Each finger mount joins two swinging links to a customer's jaw attachment and stays upright as it travels. Taking the inner 6 mm pin as zero, the outer pin lies 14.5 mm outward and 5.5 mm down; both turn in bushes of 7 mm outside diameter with 0.5 mm flanges, inside link slots 12.2 mm wide, and the links are 24 mm wide with ends of 5.6 mm radius. The attachment's back lies 5 mm inward, held by three M5 screws at 15, 23 and 31 mm height, and it is pushed outward with 75 N at 83 mm; when closed, the opposite finger's half begins 10.9 mm inward, coolant splashes the part, and 600 are needed a year.

The attachment acts as a long lever, so the post sets the strength. It is 7.5 × 13 mm. At the lowest M5 hole the load has a lever of 68 mm, which gives 5,100 / 75 mm³ = 68 MPa. 7075-T6 carries that easily and also gives strong threads, which run right through the post.

From one face the three screws don't fit side by side: an M5 cap screw's head is 8.5 mm wide, and the holes are only 8 mm apart. M4 heads would fit, but the brief asks for M5. So the middle screw comes from behind, through a plain 5.5 mm hole in the post, and the other two heads lie 16 mm apart on the attachment, with 7.5 mm between them. The attachment's designer is asked for plain 5.5 mm holes at 15 and 31 mm and an M5 thread at 23 mm, which an M5 × 12 screw enters by 4.5 mm.

That is strong enough: the push pries the attachment about the post's top edge and pulls the lowest screw with at most 75 × 46.7 / 21.3 = 164 N. At the wider middle hole the lever is only 60 mm, which gives 4,500 / 70 mm³ = 64 MPa, less than at the lowest.

Below the post an 11 mm tongue holds the bushes. With their flanges it is 12.0 mm wide and runs in the 12.2 mm slots.

Between them a ledge as wide as the links arches over their ends. A relief of 6.3 mm radius clears the inner link's end by 0.7 mm. The ledge reaches 10.4 mm inward, which leaves 0.5 mm to the middle when closed.

The part is milled from both sides in steps. The bush seats are reamed in the first set-up, then the jaw's face, threads and plain hole are cut. Anodising protects it from coolant.

The part in build123d (millimetres):

```python
"""Finger mount."""

from math import atan, cos, degrees, radians, sin, sqrt
from build123d import *

LEAD_IN = 0.4  # chamfer at the bush seats
PAIR_X, PAIR_Z = 14.5, -5.5  # from an inner pivot to the outer one
TIP_EYE_R = 5.6
TIP_W = 24
POST_IN, POST_T, POST_W, POST_TOP = -5, 7.5, 13, 36.3
LEDGE_TIP, LEDGE_LOW, LEDGE_TOP = -10.4, 3.7, 8
WING_TIP, WING_LOW, WING_LAND, WING_R = 13, 1.2, 0.5, 3.2
RELIEF_R, TONGUE_W, BACK_ANGLE = 6.3, 11, 62
JAW_THREAD, JAW_FIRST, JAW_PITCH = 5, 15, 8
JAW_CLEARANCE = 5.5  # the middle screw comes from behind, as three heads don't fit side by side
JAW_HOLES = [JAW_FIRST + k * JAW_PITCH for k in range(3)]
FINGER_BUSH = (7, 4.5, 11, 0.5)
DOWN = (Align.CENTER, Align.CENTER, Align.MAX)


def above(points, z):
    return [Pos(x, y, z) for x, y in points]


def below(points, z):
    return [Pos(x, y, z) * Rot(180, 0, 0) for x, y in points]


def seat(d, depth):
    """A bore with its lead-in."""
    Cylinder(d / 2, depth, align=DOWN, mode=Mode.SUBTRACT)
    Cone(d / 2, d / 2 + LEAD_IN, LEAD_IN, align=DOWN, mode=Mode.SUBTRACT)


def polar(r, angle):
    return r * cos(radians(angle)), r * sin(radians(angle))


def finger_outline():
    """Seen along the pins: the inner pin at the origin, +X outward, +Y up."""
    post_out, slant = POST_IN + POST_T, degrees(atan(PAIR_Z / PAIR_X))
    back_x, back_y = polar(TIP_EYE_R, BACK_ANGLE)
    with BuildSketch() as outline:
        Polygon((0, 0), (PAIR_X, PAIR_Z), (PAIR_X + back_x, PAIR_Z + back_y), (WING_TIP, WING_LOW + WING_LAND), (post_out, LEDGE_TOP), (post_out, POST_TOP), (POST_IN, POST_TOP),
                (POST_IN, LEDGE_TOP), (LEDGE_TIP, LEDGE_TOP), (LEDGE_TIP, LEDGE_LOW), (0, LEDGE_LOW), align=None)
        with Locations((PAIR_X / 2, PAIR_Z / 2)):
            SlotCenterToCenter(sqrt(PAIR_X**2 + PAIR_Z**2), 2 * TIP_EYE_R, rotation=slant)
        Rectangle(2 * TIP_EYE_R, LEDGE_LOW, align=(Align.CENTER, Align.MIN))
        fillet(outline.vertices().sort_by_distance((post_out, LEDGE_TOP, 0))[0], WING_R)
        fillet(outline.vertices().sort_by_distance((-TIP_EYE_R, LEDGE_LOW, 0))[0], WING_R)
    return outline.sketch


def ledge_outline():
    """The part that is as wide as the links, and arches over their eyes."""
    with BuildSketch() as outline:
        Polygon((LEDGE_TIP, LEDGE_LOW), (0, LEDGE_LOW), (0, WING_LOW), (WING_TIP, WING_LOW), (WING_TIP, LEDGE_TOP), (LEDGE_TIP, LEDGE_TOP), align=None)
        add(finger_outline(), mode=Mode.INTERSECT)
        Circle(RELIEF_R, mode=Mode.SUBTRACT)
    return outline.sketch


def post_outline():
    """The part that the jaw is screwed to."""
    with BuildSketch() as outline:
        add(finger_outline())
        with Locations((0, LEDGE_TOP)):
            Rectangle(POST_TOP, POST_TOP, align=(Align.CENTER, Align.MIN), mode=Mode.INTERSECT)
    return outline.sketch


with BuildPart() as finger:
    extrude(finger_outline(), TONGUE_W / 2, both=True)
    extrude(ledge_outline(), TIP_W / 2, both=True)
    extrude(post_outline(), POST_W / 2, both=True)
    pins = [(0, 0), (PAIR_X, PAIR_Z)]
    with Locations(above(pins, TONGUE_W / 2) + below(pins, -TONGUE_W / 2)):
        seat(FINGER_BUSH[0], TONGUE_W / 2)
    with Locations([Pos(POST_IN, y) * Rot(0, -90, 0) for y in JAW_HOLES[::2]]):
        Hole(JAW_THREAD / 2)
    with Locations([Pos(POST_IN, JAW_HOLES[1]) * Rot(0, -90, 0)]):
        Hole(JAW_CLEARANCE / 2)

result = finger.part
```
